Inside the robot's hull, battery and electronics need a floor: 7 kg, shaken on stairs, 30 a year. Measure y back from the front axle, x from the centreline, heights from the floor's top.

The welded walls are about 260 apart, with M5 threads at y 240, 470 and 635, height 17. Stay between y 212 and 686. Nuts 13 across, with their screws' ends, stand 8 in from both walls at y 557 and 643, height −1.

Fixings, M4 unless noted:
- amplifiers: x 6, 110; y 252, 315, 378, 441
- contactor, fuse: x −88, −34; y 385, 451
- fuse block: x −116, −50; y 472
- shunt: x 50, 116; y 484
- board, M3: x −109, −19; y 236, 296, 356
- dock: x ±62; y 506, 524
- strap: x ±112; y 580, 640

It slides back 30 into place. Nobody can reach underneath.

One folded sheet does the job: 2.28 mm 5052-H32, laser cut, bent up along both long sides, then drilled in a jig. The lips rise 26 mm above the floor. They stiffen it over its 467 mm length and give the six wall screws something to hold.

The tray is 258.1 mm wide, so it drops into a hull that welding has pulled a little. Washers fill the gap of about 1 mm at each side.

With no access from below, loose nuts are out, and the sheet is too thin for good threads. So there are 30 holes for self-clinching nuts, 24 of M4 and 6 of M3, and everything is screwed down from above.

The bends would hit the nuts on the hull walls. Four notches, 48 long and 9 deep, cut the corner away there up to 7 mm above the floor, with room for the slide.

The model, in OpenSCAD:

```openscad
// Tray. x and y are the brief's; z counts from the height of the axles, so the floor's top lies at z = 60.

$fn = 96;
eps = 0.01;

CLEAR_M5 = 5.5;  // ISO 273 medium
CLINCH_M3 = 4.2;  // self-clinching nuts: hole
CLINCH_M4 = 5.4;
WASHER_T = 1;

HULL_HALF = 138;
SIDE_T = 7.94;
INNER_HALF = HULL_HALF - SIDE_T;
TAIL = 690;
GASKET_T = 1.5;  // as cut; the screws squeeze it by about 0.2
THIN_T = 2.28;
TRAY = [215, 682];
TRAY_TOP = 60;
TRAY_LIP = 26;
TRAY_HALF = INNER_HALF - WASHER_T;  // washers are chosen to take up the welded hull's width
TRAY_RELIEFS = [572, 658];
TRAY_RELIEF = [9, 48, 7];  // its bends clear the final drives' upper nuts: depth, length and height
TRAY_SCREWS = [for (y = [240, 470, 635]) [y, TRAY_TOP + 17]];  // y, z
AMPLIFIERS = [for (k = [0:3]) [58, 252 + 63 * k]];  // flipper, turret, left and right track
AMPLIFIER_SCREWS = [[-52, 0], [52, 0]];
CONTACTOR = [-88, 418];
FUSE = [-34, 418];
FUSE_BLOCK = [-83, 472];
SHUNT = [83, 484];
SWITCHGEAR_SCREWS = [[0, -33], [0, 33]];
CONTROL = [-64, 296];
CONTROL_HOLES = [for (x = [-45, 45], y = [-60, 0, 60]) [x, y]];
BATTERY_SIZE = [190, 160, 84];
DOCK_SIZE = [110, 30, 76];
BATTERY_END = TAIL + 0.2 * GASKET_T;  // the hatch's rubber presses the pack into its dock
BATTERY = [0, BATTERY_END - BATTERY_SIZE[1] / 2];
DOCK_FRONT = BATTERY_END - BATTERY_SIZE[1] - DOCK_SIZE[1];
DOCK = [0, DOCK_FRONT + DOCK_SIZE[1] / 2];
DOCK_SCREWS = [for (x = [-62, 62], y = [-9, 9]) [x, y]];
STRAP_SCREWS = [for (x = [-112, 112], y = [-30, 30]) [x, y]];
THIN_R = 3;  // inside radius of the bends in thin sheet

// Holes for clinch nuts, through the floor.
module clinch_holes(points, d, at, turn = 0) {
    translate([at[0], at[1], TRAY_TOP - THIN_T - 0.5])
        rotate([0, 0, turn])
            for (p = points)
                translate(p) cylinder(d = d, h = THIN_T + 1);
}

// Upright U, filled, with rounded lower corners.
module trough(half, bottom, top, radius) {
    hull() {
        for (side = [-1, 1])
            translate([side * (half - radius), bottom + radius]) circle(r = radius);
        translate([-half, top - 1]) square([2 * half, 1]);
    }
}

// Edge view of the bent sheet.
module folded() {
    difference() {
        trough(TRAY_HALF, TRAY_TOP - THIN_T, TRAY_TOP + TRAY_LIP, THIN_R + THIN_T);
        trough(TRAY_HALF - THIN_T, TRAY_TOP, TRAY_TOP + TRAY_LIP + eps, THIN_R);
    }
}

module reliefs() {
    depth = TRAY_RELIEF[0];
    length = TRAY_RELIEF[1];
    height = TRAY_RELIEF[2];
    for (x = [-TRAY_HALF, TRAY_HALF], y = TRAY_RELIEFS) {
        over = y + length / 2 >= TRAY[1] ? eps : 0;  // the last relief opens the tray's end
        translate([x - depth, y - length / 2, TRAY_TOP - height])
            cube([2 * depth, length + over, 2 * height]);
    }
}

difference() {
    translate([0, TRAY[1], 0])
        rotate([90, 0, 0])
            linear_extrude(TRAY[1] - TRAY[0]) folded();

    for (p = TRAY_SCREWS)
        translate([0, p[0], p[1]])
            rotate([0, 90, 0])
                cylinder(d = CLEAR_M5, h = 2 * HULL_HALF, center = true);

    reliefs();

    for (place = AMPLIFIERS)
        clinch_holes(AMPLIFIER_SCREWS, CLINCH_M4, place);
    for (place = [CONTACTOR, FUSE])
        clinch_holes(SWITCHGEAR_SCREWS, CLINCH_M4, place);
    for (place = [FUSE_BLOCK, SHUNT])
        clinch_holes(SWITCHGEAR_SCREWS, CLINCH_M4, place, turn = 90);
    clinch_holes(CONTROL_HOLES, CLINCH_M3, CONTROL);
    clinch_holes(DOCK_SCREWS, CLINCH_M4, DOCK);
    clinch_holes(STRAP_SCREWS, CLINCH_M4, BATTERY);
}
```
